Please design the piece that closes the front of each hull on a small unmanned lake boat and parts the water at about 1 m/s. Datum: centre of the hull's cut end, x forward, z up.

The hull is a PVC box, 100 wide and 150 high, with 8 mm outside corner radii and a 2 mm wall. Foam fills it flush to the cut, 95.6 x 145.6. Two grooves in the foam must stay open to your piece's inside: one 12 x 12 at the keel for water, one 12 wide and 6 deep at the deck for air.

The joint is permanent and watertight. You have 125 mm ahead of the cut; the first fitting on the hull is 248 mm behind it. A tow line needs a hold at the deck, at the very front, for a 50 N pull. The bows get rubbed against jetties. Four a year.

Four a year and a doubly curved shape point to powder-printed PA12, which needs no mould. Paint seals its surface.

A sleeve laps the hull by 25 mm with a 0.5 mm glue gap all round and a 2.5 mm wall. Inside it, a shoulder 4 mm thick stops hull and foam. Its 90 x 140 opening leaves about 9 mm of the water groove and 3 mm of the air groove free.

Ahead of the shoulder the section narrows from 106 to 18 mm, while the keel rises 22 mm. The stem rakes forward by 9°, and its top ends about 110 mm from the cut. The shell is hollow, nominally 2.5 mm thick.

A strake on each side runs 28 mm further aft than the sleeve, to take rubbing. The towing eye is 5 mm thick with a 3.6 mm hole. If the 2.2 mm strip over the hole took all 50 N, it would see 50 / 11 mm² = 4.5 MPa.

The part in CadQuery (millimetres):

```python
"""Bow cap."""

import math
import cadquery as cq

STARBOARD = (0, 1, 0)
HULL_W = 100
HULL_R = 8
HULL_H = 150
CAP_LAP = 25
CAP_WALL = 2.5
GLUE_GAP = 0.5
CAP_W, CAP_H, CAP_R = (size + k * (GLUE_GAP + CAP_WALL) for size, k in ((HULL_W, 2), (HULL_H, 2), (HULL_R, 1)))
CAP_SHOULDER = 4
BOW_ROWS = [(CAP_SHOULDER, CAP_W, 0, 0), (38, 94, 2, 3), (72, 62, 9, 6), (99, 18, 22, 9)]  # along, width, rise of the keel, rake
STRAKE_L, STRAKE_H = 28, 12


def rounded_rect(width, height, radius):
    return cq.Sketch().rect(width, height).vertices().fillet(radius).reset()


def cap_sleeve():
    """The part of a cap that laps the hull, and the shoulder on which hull and foam stop."""
    mouth = cq.Workplane("YZ", origin=(-CAP_LAP, 0, 0))
    opening = mouth.placeSketch(rounded_rect(HULL_W - 10, HULL_H - 10, 5)).extrude(CAP_LAP + CAP_SHOULDER)
    pocket = mouth.placeSketch(
        rounded_rect(HULL_W + 2 * GLUE_GAP, HULL_H + 2 * GLUE_GAP, HULL_R + GLUE_GAP)
    ).extrude(CAP_LAP)
    sleeve = (
        mouth.placeSketch(rounded_rect(CAP_W, CAP_H, CAP_R))
        .extrude(CAP_LAP + CAP_SHOULDER)
        .cut(opening)
        .cut(pocket)
    )
    rim = sleeve.faces("<X").val().innerWires()[0]
    return sleeve.newObject(rim.Edges()).chamfer(0.8)


def cap_section(x, width, rise, rake=0, wall=0):
    lean = math.radians(rake)
    plane = cq.Plane((x, 0, rise / 2), STARBOARD, (math.cos(lean), 0, -math.sin(lean)))
    section = rounded_rect(
        width - 2.4 * wall,
        (CAP_H - rise) / math.cos(lean) - 2 * wall,
        min(CAP_R, 0.45 * width) - 1.1 * wall,
    )
    return section.faces().val().outerWire().moved(cq.Location(plane))


*rows, (stem, width, rise, rake) = BOW_ROWS
outside = cq.Solid.makeLoft([cap_section(*row) for row in BOW_ROWS])
inside = cq.Solid.makeLoft(
    [
        *(cap_section(*row, wall=CAP_WALL) for row in rows),
        cap_section(stem - 3, width + 4, rise - 1, rake, CAP_WALL + 0.5),
    ]
)

# rubbing strakes
strakes = (
    cq.Workplane("XZ", origin=(-CAP_LAP - STRAKE_L / 2 + 3, 0, CAP_H / 2 - CAP_R - STRAKE_H / 2 - 1))
    .placeSketch(rounded_rect(STRAKE_L + 6, STRAKE_H, 3))
    .extrude(CAP_W / 2, both=True)
)
hull_space = cq.Workplane(origin=(-CAP_LAP - STRAKE_L / 2, 0, 0)).box(
    STRAKE_L + 20, HULL_W + 2 * GLUE_GAP, HULL_H - 2 * HULL_R
)

# towing eye
eye = (
    cq.Workplane("XZ", origin=(stem, 0, CAP_H / 2 + 2.5))
    .slot2D(14, 8)
    .circle(1.8)
    .extrude(2.5, both=True)
)

result = (
    cq.Workplane(obj=outside)
    .cut(cq.Workplane(obj=inside))
    .union(cap_sleeve())
    .union(strakes)
    .cut(hull_space)
    .union(eye)
)
```
